A rotary joint must stop after slightly more than one turn. A loose greased ring with a dog does this, and your part carries that ring on the fixed shaft and meets its dog.

Datum: the upper face of a 1 mm disc that lies on the shaft's collar and that your part also clamps. Angles count from a 4 mm pin, which stands 8 mm out of the disc at radius 25.5. The journal is 39.98 mm across. Eight M4 threads lie on the pin's circle, at 22.5° and every 45° on. 

The ring has a bore of 58.2 mm and is 6.3 mm high; it may lift 0.5 mm at most. Its dog spans radii 36 to 47, is 12° wide and reaches 10 mm height. It must swing 158° each way from the point opposite 140°.

Sensor forks fill the space from radius 33.5 outward up to 6 mm height, and their bodies start at radius 48.5. A plate lies at 11 mm. Stop torque: 90 N m. Make 60 a year.

The dog can only be met above the sensor forks and under the plate, between 6 and 11 mm. So the finger lies at the top of a 10 mm hub: 3.4 mm thick, with 0.6 mm over the forks and 1 mm under the plate. It ends at radius 47.

The swing sets its width: 180 - 158 - 6 = 16° each side of 140°. At 90 N m the dog presses with 90/0.0415 = 2.2 kN, 10 mm outside the root. There the finger is 17.4 mm wide, so bending is 21,700/(3.4 × 17.4²/6) = 126 MPa if the dog bears evenly. The ring's play lets it bear on the finger's tip first: 90/0.047 = 1.9 kN, 15.5 mm outside the root, gives at most 173 MPa. Stainless 303 yields at 190 MPa or more; root fillets of 3.5 mm help.

Below the finger a boss of 58 mm is the ring's bearing, with 0.1 mm of radial play. A rim of radius 31.5 above it keeps the ring down, with 0.3 mm of lift.

Stainless 303 turns well and needs no coating where the ring runs. The blank is turned with a full flange, of which the mill leaves the rim and the finger. Countersunk screws keep the top flush.

The part in CadQuery (millimetres):

```python
"""Stop hub. Clamps the 1 mm disc on the shaft and carries the stop ring; its finger passes over the sensors, and meets the ring's dog."""

import math
import cadquery as cq

LOWEST = -15
HIGHEST = 95
CLEAR = {2: 2.4, 3: 3.4, 4: 4.5, 5: 5.5, 6: 6.6, 8: 9}
SUNK_HEAD = 2.24  # diameters across a head of ISO 10642
LEAD = 0.5
EIGHT = range(0, 360, 45)
SHAFT_R = 20
CRANK_T = 10
CRANK_R = 31.5
CRANK_SCREW_R = 25.5
CRANK_DOWEL_D = 4
MIDDLE = (LOWEST + HIGHEST) / 2
GEAR_SCREW_A = [a + 22.5 for a in EIGHT]
SENSORS = ((180, 51.5), (145, 55), (215, 55))  # angle and radius of the sensors' seats; only the first angle is used here
FINGER_HALF = 16
DOG_R = (36, 47)
FINGER_T = 3.4
STOP_BOSS_R = 29
STOP_FILLET = 3.5
FLAG_ORIGIN = SENSORS[0][0] - MIDDLE  # the finger's middle, from the pin


def polar(r, angle):
    return r * math.cos(math.radians(angle)), r * math.sin(math.radians(angle))


def at_root(edge):
    """Whether an upright edge lies where the finger leaves the round."""
    c = edge.Center()
    return abs(math.hypot(c.x, c.y) - CRANK_R) < 0.01 and abs(c.y) > 0.01


bore, eave = SHAFT_R + 0.03, CRANK_T - FINGER_T
start, end = FLAG_ORIGIN - FINGER_HALF, FLAG_ORIGIN + FINGER_HALF

# A round with the finger on it, blended in at its roots
flange = (
    cq.Workplane("XY", origin=(0, 0, eave))
    .circle(CRANK_R)
    .extrude(FINGER_T)
    .moveTo(*polar(STOP_BOSS_R, start))
    .lineTo(*polar(DOG_R[1], start))
    .threePointArc(polar(DOG_R[1], FLAG_ORIGIN), polar(DOG_R[1], end))
    .lineTo(*polar(STOP_BOSS_R, end))
    .close()
    .extrude(FINGER_T)
    .edges("|Z")
    .filter(at_root)
    .fillet(STOP_FILLET)
)

# The boss below it, and the bore
hub = (
    cq.Workplane("XY")
    .circle(STOP_BOSS_R)
    .extrude(eave)
    .faces("<Z")
    .edges()
    .chamfer(0.3)
    .union(flange)
    .faces(">Z")
    .workplane(origin=(0, 0, 0))
    .hole(2 * bore)
    .faces("<Z")
    .edges(cq.selectors.RadiusNthSelector(0))
    .chamfer(LEAD)
)

# Screws and dowel
hub = (
    hub.faces(">Z")
    .workplane(origin=(0, 0, 0))
    .pushPoints([polar(CRANK_SCREW_R, a) for a in GEAR_SCREW_A])
    .cskHole(CLEAR[4], SUNK_HEAD * 4, 90)
    .faces(">Z")
    .workplane(origin=(0, 0, 0))
    .pushPoints([(CRANK_SCREW_R, 0)])
    .hole(CRANK_DOWEL_D + 0.1)
)

result = hub
```
